Where a lopper's outer handle tube slides on its inner one, each rounded side needs a lining that keeps aluminium off aluminium; two linings per handle make 200,000 a year. The inner tube is 26 × 18 mm outside and the outer one 28.6 × 20.6 mm inside with a 1.2 mm wall, both two half rounds joined by 8 mm flats; the outer tube's front end stands 1.5 mm behind a collar's lip, and at full reach a stop plug on the inner tube must land 72 mm behind that lip, with up to 500 N. A 7.5 mm bush comes through one flat 14 mm behind the lip, 5 mm pin ends stand up to 0.5 mm proud of the inner tube's flats, and the lining carries about 650 N sideways in wet and grit.

Acetal slides on anodised aluminium without grease and doesn't mind water. Between the tubes there is 1.3 mm: I leave 0.15 mm to the inner tube for sliding and 0.1 mm to the outer for assembly, so the wall is 1.05 mm.

A wall that thin and 72 mm long would be awkward to mould as a closed tube. A half shell comes out of a plain two-plate mould, with the core forming the sliding face. It covers only the round side, so the flats stay open for the bush and the pin ends.

At the front a 1.5 mm flange sits between tube and lip, and carries the plug's blow into the collar. It stands 1 mm off the inner tube's flats, clear of the pins. It stops 0.5 mm short of the middle, which leaves room for the gate mark at the seam. The rear end tapers over 3 mm so that the outer tube slips on.

The part in CadQuery (millimetres):

```python
"""Guide sleeve."""

import math
import cadquery as cq

FLAT = 8
FIT = 0.1
SLIDE_PLAY = 0.15
OUTER_R = 11.5
OUTER_WALL = 1.2
INNER_R = 9
OUTER_BORE = OUTER_R - OUTER_WALL
FERRULE_L = 21
LIP = 2.5
FLANGE = 1.5
SEAM = 0.5  # each sleeve half ends this far short of the middle, which leaves room for its gate mark
LEAD_L, LEAD_H = 3, 0.4  # lead-ins of plug, sleeve and collar for the outer tube
INNER_END = 396
STEP, STEPS = 60, 5  # pitch of the lock holes, and steps of length
OVERTRAVEL = 0.2  # past the first and last hole, well within the lock pin's play there
ROLL_ROOM = INNER_R + 1  # collar and sleeve pass over the pins, which may be 0.5 long and are driven flush on the lock's side
STROKE = STEP * STEPS
COLLAR_AT = FERRULE_L + OVERTRAVEL
SLEEVE_AT = COLLAR_AT + LIP
SLEEVE_L = INNER_END - STROKE - OVERTRAVEL - SLEEVE_AT


def oval(radius, start, length, taper=0):
    """Extrudes the handles' section along x."""
    return (
        cq.Workplane("YZ", origin=(start, 0, 0))
        .slot2D(FLAT + 2 * radius, 2 * radius)
        .extrude(length, taper=taper)
    )


def lead_in(radius, start):
    """A short cone of the handles' section, which narrows from this radius."""
    return oval(radius, start, LEAD_L, math.degrees(math.atan2(LEAD_H, LEAD_L)))


sleeve = (
    oval(OUTER_BORE - FIT, 0, SLEEVE_L - LEAD_L)
    .union(lead_in(OUTER_BORE - FIT, SLEEVE_L - LEAD_L))
    .union(oval(OUTER_R - FIT, 0, FLANGE))
    .cut(oval(INNER_R + SLIDE_PLAY, 0, SLEEVE_L))
    # the flats stay open for the bush and the spring pins' ends
    .cut(cq.Workplane().box(2 * SLEEVE_L, FLAT, 2 * ROLL_ROOM))
    .cut(
        cq.Workplane(origin=(FLANGE + SLEEVE_L / 2, 0, 0))
        .box(SLEEVE_L, FLAT, 2 * OUTER_R)
    )
    .cut(
        cq.Workplane(origin=(0, SEAM - OUTER_R, 0))
        .box(2 * SLEEVE_L + 2, 2 * OUTER_R, 2 * OUTER_R)
    )
)

result = sleeve
```
